Holds a drone's battery and slides under the hull from the rear, by hand, between flights.

- Datum: rotors' centre at ground level; x rearward, z up, mm.
- Pack: 120 x 67.4 x 72.6, 1.13 kg, bedded in from the rear; a bonded cap, its skirt reaching 12 mm in, closes that end at x 111.
- Hull rails, to x 98: lips reach in to y ±30.8 at z 176.4 to 179.6. Above them is room to y ±34.4 and z 185. Stops at x −22.4.
- Foam pads, 24 x 12, 50 kPa, hang to z 179 at (52, ±19), to press the battery down.
- Catch windows in side faces at y ±38.4, which reach down to z 166: x 35.7 to 48.3, z 167.5 to 172.5.
- Floating socket, 21 x 10.4, mouth at x −17, z 162; the pack's plug has the same section.
- It must not go in backwards.
- 36 N downward in landings; wet; 60 a year.

Runners, latches and plug guide all have to line up with the hull, so they are one sintered PA12 piece, 76 mm square and 141 mm long with 1.6 mm walls.

Hooked runners, 2.8 mm thick, hang on the lips. Their noses taper, and blocks shut their rear ends so the case cannot enter backwards. Ramps run 2 mm into the foam at the end of travel. At 50 kPa each pad gives about 14 N, which stops rattle.

Each latch is a tongue in the side wall, 29 mm long, 12 wide and 2 thick, with a barb that catches by 1.5 mm. The hull covers its end, so a finger presses it about 12 mm above its root. Moving the barb's lower edge, 25 mm up, the 1.5 mm it needs to clear strains the tongue by about 1.2% (3 x 2 x 1.5 / (12 x 63)). The case is printed on its side, so the tongues bend along the layers. Ribs behind them give the fingers a grip.

The plug is bonded in a guide whose mouth flares 1.5 mm, which centres the floating socket before the contacts meet.

Rain on the case's sides gets in by the latches' 1.2 mm slots. On a closed floor it could stand round the cells up to the slots' lower ends, 41 mm deep, so two 4 mm holes at (−18, ±30), ahead of the pack, drain it. Water still runs past the pack's cell ends and board, so the pack's designer is asked for a waterproof silicone coat on them, 0.1 mm thick; the 0.25 mm of play beside and above the pack takes it.

CAD program (build123d, mm):

```python
"""Battery case."""

from build123d import *

SIDES = (1, -1)
NOSE_X = -108
WALL = 1.6
BODY = [(NOSE_X, -38, 38, 203, 252, (3, 6), 228), (-80, -49, 49, 202, 260, (3.6, 6), 228), (-50, -54, 54, 191, 263, (4, 6), 228),
        (-24, -54, 54, 185, 263, (4, 6), 228), (64, -54, 54, 185, 263, (4, 6), 228), (112, -52, 52, 186, 257, (4, 6), 228),
        (134, -45, 45, 196, 253, (3.6, 5), 228)]
CASE_X = (-30, 111)
CASE_HALF = 38
CASE_Z = (100, 176)
CASE_NOSE = (8, 3)  # the slope that leads its top under the rails
CELL_LENGTH = 65
PACK_FRONT, PACK_END, PACK_PLAY, PACK_RIBS, CAP_LAP = -8, 1.2, 0.25, (110, 138), 12
RAIL_Y = (28, 30.4, 34, 38.4)
RAIL_Z = (179.6, 182.4)
RAIL_X = (-22, 98)
RUNNER_NOSE = (8, 1.2, 1.5)
RUNNER_KEY = (1.5, 3)  # the blocks that shut the runners' rear ends: gap to the rails, length
BATTERY_PAD, BATTERY_PADS = (24, 12, 6), [(52, 19), (52, -19)]  # over the centre of mass
PAD_SQUEEZE, PAD_RAMP = 2, 14  # about 14 N from each pad holds the runners down on the rails
LATCH_X, LATCH_WIDTH, LATCH_Z, LATCH_SLOT = 42, 12, (143, 172), 1.2
LATCH_T, BARB, BARB_RAMP, BARB_SIZE = 2, 1.5, 4, (8, 4)
GRIP_RIBS, GRIP_RIB, GRIP_Z = (10, 15), (2, 1.2), (146, 163)  # behind each latch
XT90 = (21, 10.4)
PLUG_Z = 162
FUNNEL = (3, 1.5)
GUIDE_PLAY = 0.2
GUIDE_WALL = 2.4
DRAIN_D, DRAINS = 4, [(-18, 30), (-18, -30)]  # in the floor, ahead of the pack
ADD = Mode.ADD
CUT = Mode.SUBTRACT
ON_AXIS = ((0, 0),)


def slab(size, start, end, spots=ON_AXIS, radius=0, plane=Plane.XY, mode=ADD):
    """Pads or pockets with a rectangular outline, from start to end along the plane's normal."""
    with BuildSketch(plane.offset(min(start, end))) as outline:
        with Locations(*spots):
            RectangleRounded(*size[:2], radius) if radius else Rectangle(*size[:2])
    extrude(outline.sketch, amount=abs(end - start), dir=plane.z_dir, mode=mode)


def bar(x, y, z, mode=ADD):
    """A block between two limits on each axis."""
    slab((abs(x[1] - x[0]), abs(y[1] - y[0])), *z, [(sum(x) / 2, sum(y) / 2)], mode=mode)


def prism(outline, start, end, plane=Plane.XY, mode=ADD):
    """A polygon drawn out from start to end along the plane's normal."""
    with BuildSketch(plane.offset(min(start, end))) as section:
        Polygon(*outline, align=None)
    extrude(section.sketch, amount=abs(end - start), dir=plane.z_dir, mode=mode)


def tapered(*stations):
    """A ruled solid along x through outlines of (y, z); each station is x and its outline."""
    return Solid.make_loft([Wire.make_polygon([(x, y, z) for y, z in outline]) for x, outline in stations], ruled=True)


CASE_SECTION, CASE_MIDDLE = (2 * CASE_HALF, CASE_Z[1] - CASE_Z[0]), [(0, sum(CASE_Z) / 2)]
CASE_ROOM, PACK_HALF = [v - 2 * WALL for v in CASE_SECTION], CELL_LENGTH / 2 + PACK_END


def funnel(size, radius, mouth, depth, flare):
    """Flares a way on the connector's axis, from its mouth at this x to its size at that depth."""
    with BuildSketch(Plane.YZ.offset(mouth)) as wide, Locations((0, PLUG_Z)):
        RectangleRounded(size[0] + 2 * flare, size[1] + 2 * flare, radius + flare)
    with BuildSketch(Plane.YZ.offset(mouth + depth)) as narrow, Locations((0, PLUG_Z)):
        RectangleRounded(*size, radius)
    loft([wide.sketch, narrow.sketch], ruled=True, mode=CUT)


def runner_section(side, narrower=0, thinner=0):
    stem, hook, under = RAIL_Y[1] - narrower, RAIL_Y[2] - narrower, RAIL_Z[0] + thinner
    outline = [(RAIL_Y[0], CASE_Z[1] - 1), (stem, CASE_Z[1] - 1), (stem, under), (hook, under), (hook, RAIL_Z[1]), (RAIL_Y[0], RAIL_Z[1])]
    return [(side * y, z) for y, z in outline]


front, top, key = CASE_X[0], CASE_Z[1], RAIL_X[1] + RUNNER_KEY[0]
guide, ramp_top = [v + 2 * GUIDE_PLAY for v in XT90], BODY[3][3] - BATTERY_PAD[2] + PAD_SQUEEZE
slope = lambda z: [(front, z - CASE_NOSE[1]), (front + CASE_NOSE[0], z), (front, z)]
with BuildPart() as room:
    slab(CASE_ROOM, front + WALL, CASE_X[1], CASE_MIDDLE, 1.4, Plane.YZ)
    prism(slope(top - WALL), -CASE_HALF, CASE_HALF, Plane.XZ, CUT)
with BuildPart() as case:
    slab(CASE_SECTION, *CASE_X, CASE_MIDDLE, 3, Plane.YZ)
    fillet(case.faces().sort_by(Axis.X)[0].edges(), 2)
    prism(slope(top), -CASE_HALF, CASE_HALF, Plane.XZ, CUT)
    # Hooked runners with tapered noses; their rear ends are shut, so that the battery can't go in cap first
    for s in SIDES:
        add(tapered((RAIL_X[0], runner_section(s, *RUNNER_NOSE[1:])), (RAIL_X[0] + RUNNER_NOSE[0], runner_section(s)), (key, runner_section(s))))
        bar((key, key + RUNNER_KEY[1]), (s * RAIL_Y[0], s * CASE_HALF), (top - 4, RAIL_Z[1]))
    # Ramps that run under the foam pads at the end of the travel
    for x, y in BATTERY_PADS:
        start, end = x - BATTERY_PAD[0] / 2, x + BATTERY_PAD[0] / 2
        prism([(start - PAD_RAMP, top), (end, top), (end, ramp_top), (start, ramp_top)], y - BATTERY_PAD[1] / 2, y + BATTERY_PAD[1] / 2, Plane.XZ)
    add(room.part, mode=CUT)
    # The guide in which the pack's plug is bonded, with its funnel; its end is the pack's stop
    slab([v + 2 * GUIDE_WALL for v in guide], front + WALL, PACK_FRONT - PACK_PLAY, [(0, PLUG_Z)], 3, Plane.YZ)
    slab(guide, front, PACK_FRONT, [(0, PLUG_Z)], 2, Plane.YZ, CUT)
    funnel(guide, 2, front, *FUNNEL)
    # Drains for the rain that gets in by the latches' slots
    with Locations(*[(x, y, CASE_Z[0] + WALL / 2) for x, y in DRAINS]):
        Cylinder(DRAIN_D / 2, 2 * WALL, mode=CUT)
    for s in SIDES:
        # Ribs that centre the pack and keep the latch's way free
        for z in PACK_RIBS:
            bar((front + WALL, CASE_X[1] - CAP_LAP - 1), (s * (PACK_HALF + PACK_PLAY), s * (CASE_HALF - WALL)), (z - 1, z + 1))
        # Latch: a tongue in the side wall, pressed in by a finger, with a ramped barb; behind it, ribs to pull by
        half, out = LATCH_WIDTH / 2, RAIL_Y[3] + BARB
        bar((LATCH_X - half, LATCH_X + half), (s * (CASE_HALF - LATCH_T), s * CASE_HALF), (PACK_RIBS[1], LATCH_Z[1]))
        with BuildSketch(Plane.XZ.offset(-s * CASE_HALF)):
            with Locations((LATCH_X, (sum(LATCH_Z) + LATCH_SLOT) / 2)):
                Rectangle(LATCH_WIDTH + 2 * LATCH_SLOT, LATCH_Z[1] - LATCH_Z[0] + LATCH_SLOT)
            with Locations((LATCH_X, sum(LATCH_Z) / 2)):
                Rectangle(LATCH_WIDTH, LATCH_Z[1] - LATCH_Z[0], mode=CUT)
        extrude(amount=LATCH_T, both=True, mode=CUT)
        barb = [(half - BARB_SIZE[0], CASE_HALF), (half, CASE_HALF), (half, out), (half - BARB_SIZE[0] + BARB_RAMP, out)]
        prism([(LATCH_X + x, s * y) for x, y in barb], LATCH_Z[1] - BARB_SIZE[1], LATCH_Z[1])
        slab((GRIP_RIB[0], GRIP_Z[1] - GRIP_Z[0]), s * CASE_HALF, s * (CASE_HALF + GRIP_RIB[1]), [(LATCH_X + x, sum(GRIP_Z) / 2) for x in GRIP_RIBS], 0.9, Plane.XZ)

result = case.part
```
